One finger works the air valve of a sealant gun through this lever; 5,000 a year. Datum: its pivot, a fixed 3 mm pin; x forward, z up, mm.
- Slot in the handle: 7.3 wide at the pin, 7.8 at the top of its mouth (the grip's front, which runs from x = 10 at the slot's top to 0 at its foot), from z = −13.5 to 31.5.
- Valve stem: 6 across, rim rounded 0.6, hollow (3.2 bore). Its axis leans 40° forward of upright and passes 10.8 behind the pin; its tip stands 8.3 beyond the pin along that axis. Keep clear of its guide, a part of the handle that reaches 5.5 ahead of the axis and ends 4.8 beyond the pin.
- In 16° of pull, push the stem back 2.6 against 30 N, reached at about 6°. Air leaves through its bore, so don't block it.
- Handle walls to stop on: x = −7.5, z −6 to −10 when released; line (−2.4, 30) to (−7.3, 18.9) when pulled.
- Ahead of x = 20, stay below z = 33.
- Aim for 25 N at the finger, gloved.

The shape is all profile and little thickness, which suits a zinc die casting parted on its middle plane. Only the pivot is drilled, to 3.3 mm, so it swings freely on the pin. It is painted black.

The blade is 6 mm thick, with a pocket on each side that leaves a 3 mm web. A 6.8 mm hub centres it in the slot with about 0.25 mm a side.

The driving face bears on the front of the stem's rim and stops short of the bore's centre, so most of the exhaust stays open. It stands square to the stem at full pull. Its lever is 9.6 mm when the full load comes on, and the middle of the pad is then 18 mm above the pin: 30 × 9.6/18 = 16 N, plus friction. At the pad's lowest edge the lever is only about 10.5 mm, and the pull goes over 25 N.

The pad is 14 mm wide and hooked, so a glove doesn't slip off. A tail at the bottom meets the wall on release.

The part in CadQuery (millimetres):

```python
"""Trigger.

The origin lies on the barrel's axis, 20 mm ahead of the pivot and 63 mm above it.
HEEL is where the valve's axis enters the handle, at the lower back.
"""

from math import cos, radians, tan
import cadquery as cq

PANEL_DRAFT = 15
HEEL = (-66, -101)
VALVE_ANGLE = 40
PIVOT = (-20, -63)
CORE_DRAFT = 1.5
GUIDE_D = 6
BLADE_TOP = [(-14, -33.5), (-6, -35), (5, -41.5)]
BLADE_BOTTOM = [(1.5, -56), (-9, -58.5), (-16, -65)]
BLADE_POCKET = [(-13, -36.5), (-6, -37.5), (3, -43), (1, -53.5), (-12.5, -56.5), (-19, -49.5), (-19, -43.5)]
PAD_FACE = [(3, -56), (5, -47.5), (13, -43.5)]
PAD_BACK = [(13, -38), (4, -40.5), (0, -57)]
PAD_TIP_R, PAD_FOOT_R, PAD_EDGE_R, BLADE_CORNER_R, BLADE_EDGE_R, BLEND_R = 2.4, 1.3, 1, 1.5, 1.2, 0.4
BLADE_T, WEB_T, PAD_W, PIVOT_HOLE, TRIGGER_PULL = 6, 3, 14, 3.3, 16
BOSS_D, BOSS_W = 5, 6.8  # centres the trigger in its drafted slot
TAIL = [(-22.5, -73.5), (-27.5, -73.5), (-27.5, -69)]  # stops the return
DRIVE_ENDS = (8, 0.5)  # ahead of the valve's axis: the face bears on the stem's front rim and leaves its bore open
WAIST, SHOULDER = (54, 7), (73, -3.5)  # depth from the heel, distance ahead of the valve
STEM_D = GUIDE_D - 0.04
STEM_TIP = 67
STEM_TIP_R = 0.6
STEM_RIM = STEM_D / 2 - STEM_TIP_R
VALVE = cq.Plane(cq.Location((HEEL[0], 0, HEEL[1]), (0, VALVE_ANGLE, 0)))


def by_valve(depth, ahead=0):
    """The place (x, z) at a depth from the heel, and so far ahead of the valve's axis."""
    place = VALVE.toWorldCoords((ahead, 0, depth))
    return (place.x, place.z)


def on_drive(ahead):
    """A point of the trigger's face that drives the stem. It touches the stem's rim, and stands square to it at full pull."""
    tilt = radians(TRIGGER_PULL)
    return by_valve(STEM_TIP - STEM_TIP_R + STEM_TIP_R / cos(tilt) + (STEM_RIM - ahead) * tan(tilt), ahead)


def is_blended(edge):
    """Whether the edge bounds the pocket's floor, or is one where the blade runs into the pad's back."""
    box = edge.BoundingBox()
    on_web = abs(box.ymin + WEB_T / 2) < 0.01 and abs(box.ymax + WEB_T / 2) < 0.01
    in_joint = box.xmin > -2 and box.ymin > -BLADE_T / 2 - 0.1 and edge.Center().y < -0.1
    return on_web or in_joint


def trigger_casting():
    side = cq.Sketch().arc(*BLADE_TOP).segment(BLADE_TOP[2], BLADE_BOTTOM[0]).arc(*BLADE_BOTTOM)
    for point in [*TAIL, by_valve(*WAIST), *map(on_drive, DRIVE_ENDS), by_valve(*SHOULDER), BLADE_TOP[0]]:
        side.segment(point)
    side.assemble().vertices().filter(lambda v: v.X < 0).fillet(BLADE_CORNER_R)
    blade = (
        cq.Workplane("XZ")
        .placeSketch(side)
        .extrude(BLADE_T / 2, taper=CORE_DRAFT)
        .faces("<Y")
        .edges("not >X")
        .fillet(BLADE_EDGE_R)
    )

    pocket = cq.Sketch().polygon([*BLADE_POCKET, BLADE_POCKET[0]]).vertices().fillet(BLADE_CORNER_R)
    blade = blade.cut(
        cq.Workplane("XZ")
        .workplane(offset=BLADE_T / 2)
        .placeSketch(pocket)
        .extrude((WEB_T - BLADE_T) / 2, taper=PANEL_DRAFT)
    )

    boss = (
        cq.Workplane("XZ")
        .workplane(offset=BLADE_T / 2)
        .center(*PIVOT)
        .circle(BOSS_D / 2)
        .extrude((BOSS_W - BLADE_T) / 2, taper=PANEL_DRAFT)
    )
    blade = blade.union(boss)

    # hooked finger pad
    side = (
        cq.Sketch()
        .arc(*PAD_FACE)
        .segment(PAD_FACE[2], PAD_BACK[0])
        .arc(*PAD_BACK)
        .segment(PAD_BACK[2], PAD_FACE[0])
        .assemble()
        .vertices(">X")
        .fillet(PAD_TIP_R)
        .reset()
        .vertices()
        .filter(lambda v: v.Y < -50)
        .fillet(PAD_FOOT_R)
    )
    pad = (
        cq.Workplane("XZ")
        .placeSketch(side)
        .extrude(PAD_W / 2, taper=CORE_DRAFT)
        .faces("<Y")
        .edges()
        .fillet(PAD_EDGE_R)
    )

    return pad.union(blade).edges().filter(is_blended).fillet(BLEND_R).mirror("XZ", union=True)


pivot_hole = cq.Workplane("XZ").center(*PIVOT).circle(PIVOT_HOLE / 2).extrude(BLADE_T, both=True)

result = trigger_casting().cut(pivot_hole)
```
